When a 0.84 kg quadcopter flies nose-first into something, this piece should meet it before the frame and the camera lens do. It fits the front of a floor plate 2.5 mm thick whose underside lies 5.5 mm above the ground; the plate is 34.4 mm wide, narrows ahead of y = -76 and ends bluntly at y = -84, measured from the craft's centre. Two M3 screws come up from below at (±13, -73) into posts standing on the plate, the lens reaches y = -79 and looks out from z = 16 upward, and the underside must stay clear of the ground the craft lands on; 1,500 a year.

A blow has to be soaked up in a few millimetres, so the piece is soft TPU, moulded. It reaches y = -90, which puts almost 6 mm in front of the plate and 11 in front of the lens. It is 37 mm wide, a little more than the plate, and its top at z = 10.2 stays out of the view.

A pocket with 0.25 mm of play slips over the plate's end. Its roof rises toward the mouth, which eases fitting and lets the mould's slide draw out.

The floor is 3.5 mm thick and runs back under both posts, so the existing screws hold it. Their heads sink 1.8 mm into it, and the underside stays 2 mm off the ground. Three slots, 5.5 mm deep, open the solid nose from below: they let it crush and keep the thick place from sinking.

The part in CadQuery (millimetres):

```python
"""Nose bumper."""

import cadquery as cq

SKID_H = 5.5
BOTTOM_T = 2.5
Z_ARM = SKID_H + BOTTOM_T
M3_CLEAR = 3.2
M3_HEAD_ROOM = 6.4
LEAD_IN = 0.5
DRAFT = 1
PLAY = 0.25
NOSE_POST = (13, -73)
CAGE_POST = (17.5, -37.5)
POST_EAR = 4.2
NOSE_TIP, NOSE_HALF, DECK_END = -84, 15.5, 31.5
BUMPER_HALF, BUMPER_TIP, BUMPER_RIM, BUMPER_TAIL = 18.5, -90, -76, -68
BUMPER_Z, BUMPER_H, BUMPER_SINK, BUMPER_EDGE = 2, 8.2, 1.8, 2.2
CRUSH_Y, CRUSH_L, CRUSH_W, CRUSH_H, CRUSH_PITCH = -86.8, 5.5, 2, 5.5, 7  # three pockets under its nose


def pair(x, y):
    return [(-x, y), (x, y)]


def rounded(corners):
    """A polygon of (x, y, corner radius)."""
    shape = cq.Wire.makePolygon([cq.Vector(x, y, 0) for x, y, _ in corners], close=True)
    for x, y, r in corners:
        if r:
            corner = min(shape.Vertices(), key=lambda v: (v.Center() - cq.Vector(x, y, 0)).Length)
            shape = shape.fillet2D(r, [corner])
    return shape


def left_and_right(half):
    return half + [(-x, y, r) for x, y, r in reversed(half) if x]


def bottom_outline():
    ear = CAGE_POST[0] + POST_EAR
    nose = NOSE_POST[0] + POST_EAR
    return rounded(left_and_right([(NOSE_HALF - 3, NOSE_TIP, 5), (nose, NOSE_POST[1] - 3, 6), (nose, -50, 12), (ear, -41, 6), (ear + 0.5, -32, 3), (31, -26, 5),
                                   (21, -11, 12), (21, 11, 12), (31, 26, 5), (20, DECK_END + 0.5, 5), (0, 22, 14)]))


def make_nose_bumper():
    top = BUMPER_Z + BUMPER_H
    plan = cq.Sketch().face(rounded(left_and_right([(BUMPER_HALF, BUMPER_TIP, 10), (BUMPER_HALF, BUMPER_RIM, 3)])))
    apron = cq.Sketch().face(rounded(left_and_right([(BUMPER_HALF - 1, BUMPER_RIM - 4, 0), (BUMPER_HALF - 1, BUMPER_TAIL, 4)])))
    above = cq.Plane(origin=(0, 0, SKID_H), xDir=(1, 0, 0), normal=(0, 0, 1))
    below = cq.Plane(origin=(0, 0, SKID_H), xDir=(-1, 0, 0), normal=(0, 0, -1))
    floor = (  # it runs back under the nose posts
        cq.Workplane(below)
        .placeSketch(apron)
        .extrude(SKID_H - BUMPER_Z, taper=DRAFT)
        .faces("<Z")
        .edges("not <Y")
        .fillet(1.4)
    )
    # widest at the parting line
    upper = cq.Workplane(above).placeSketch(plan).extrude(top - SKID_H, taper=DRAFT)
    lower = cq.Workplane(below).placeSketch(plan).extrude(SKID_H - BUMPER_Z, taper=DRAFT)
    crush = (
        cq.Workplane("XY", origin=(0, CRUSH_Y, BUMPER_Z))
        .rarray(CRUSH_PITCH, 1, 3, 1)
        .slot2D(CRUSH_L, CRUSH_W)
        .extrude(CRUSH_H, taper=DRAFT)
    )
    return (
        upper.union(lower)
        .faces("<Z or >Z")
        .edges()
        .fillet(BUMPER_EDGE)
        .union(floor)
        .cut(tongue_room())
        .cut(crush)
        .copyWorkplane(cq.Workplane(below).workplane(offset=SKID_H - BUMPER_Z))
        .pushPoints(pair(*NOSE_POST))
        .cboreHole(M3_CLEAR + 0.2, M3_HEAD_ROOM, BUMPER_SINK, depth=SKID_H - BUMPER_Z)
    )


def tongue_room():
    """The bumper's pocket for the bottom plate's tongue, its roof rising to the mouth"""
    outline = cq.Sketch().face(bottom_outline().offset2D(PLAY)[0])
    room = cq.Workplane("XY", origin=(0, 0, SKID_H)).placeSketch(outline).extrude(2 * BOTTOM_T)
    side = (
        cq.Workplane("YZ")
        .polyline([(NOSE_TIP - 1, SKID_H), (BUMPER_TAIL + 1, SKID_H), (BUMPER_TAIL + 1, Z_ARM + 2 * LEAD_IN), (BUMPER_RIM - 1, Z_ARM + LEAD_IN), (NOSE_TIP - 1, Z_ARM)])
        .close()
        .extrude(2 * BUMPER_HALF, both=True)
    )
    return room.intersect(side)


result = make_nose_bumper()
```
